An open robot track needs covers along both sides, to keep dropped parts and hands off its guide rails.

Datum: the top outer edge of the bed's side tube. The tube is 200 mm high and its corners are rounded to 20 mm, so its outer face is flat from 20 mm below the datum to 180 mm below it; the datum is where the top and outer faces would meet. A plate closes each end of the bed; it stands 3 mm outside the tube's face and 120 mm above its top, and reaches 100 mm inward. The covers should continue that outline over the 5,440 mm between the plates, five to a side.

The moving deck's top is 106 mm above the datum and its edge 10 mm inside it. Somebody may lean on a cover with 150 N. They come off for rail service. 600 a year.

The outline to follow is an upside-down L, so one fold makes the piece: 3 mm DC01, laser-cut, bent once and powder-coated. Outside, it stands 3 mm proud of the tube and 120 mm above it, flush with the end plates.

The deck passes 11 mm under the top flange and 10 mm inside the upright one. A 150 N push at the flange's edge, carried by some 300 mm of sheet, bends it down about 2 mm, at 33 MPa.

The upright flange overlaps the tube by 42 mm, of which the lower 22 mm lies on the flat. Three M6 button screws, 30 mm below the tube's top and 430 mm apart, hold it there, where they can be reached from outside.

Each cover is 1,086 mm long. Five at a pitch of 1,088 mm fill the side with 2 mm seams.

The model, in build123d:

```python
"""Guard. y = 0 is the tube's outer face, with +y outward; z = 0 is the floor, 230 mm below the datum."""

from collections import namedtuple
from build123d import *

CLEAR = {4: 4.5, 6: 6.6, 8: 9, 10: 11, 12: 13.5, 16: 17.5, 20: 22}  # ISO 273, medium
BED_L = 5440
OPEN_H = 350
GUARDS, GUARD_W, GUARD_T, GUARD_EDGE, GUARD_FIX_Z, GUARD_FIX_PITCH, GUARD_SEAM = 5, 100, 3, 188, 200, 430, 2
Y = Vector(0, 1, 0)
Z = Vector(0, 0, 1)
DOWN = (Align.CENTER, Align.CENTER, Align.MAX)


def spread(count, pitch, middle=0):
    return [middle + (k - (count - 1) / 2) * pitch for k in range(count)]


def mouths(points, way):
    return Locations(*[Location(Plane(p, z_dir=-way)) for p in points])


def holes(points, d, depth, way=-Z):
    with mouths(points, way):
        Cylinder(d / 2, depth, align=DOWN, mode=Mode.SUBTRACT)


Fold = namedtuple("Fold", "line t radius")  # mid-line corners in (y, z), thickness, inner radius; the bends run along x


def folded_section(fold, x):
    with BuildSketch(Plane.YZ.offset(x)) as section:
        with BuildLine():
            FilletPolyline(*fold.line, radius=fold.radius + fold.t / 2)
        trace(line_width=fold.t)
    return section.sketch


GUARD_PITCH = BED_L // GUARDS
GUARD_XS = spread(3, GUARD_FIX_PITCH)
GUARD_FOLD = Fold([(GUARD_T / 2, GUARD_EDGE), (GUARD_T / 2, OPEN_H - GUARD_T / 2), (-GUARD_W, OPEN_H - GUARD_T / 2)], GUARD_T, GUARD_T)

with BuildPart() as guard:
    extrude(folded_section(GUARD_FOLD, 0), (GUARD_PITCH - GUARD_SEAM) / 2, both=True)
    holes([(x, GUARD_T, GUARD_FIX_Z) for x in GUARD_XS], CLEAR[6], GUARD_T, -Y)

result = guard.part
```
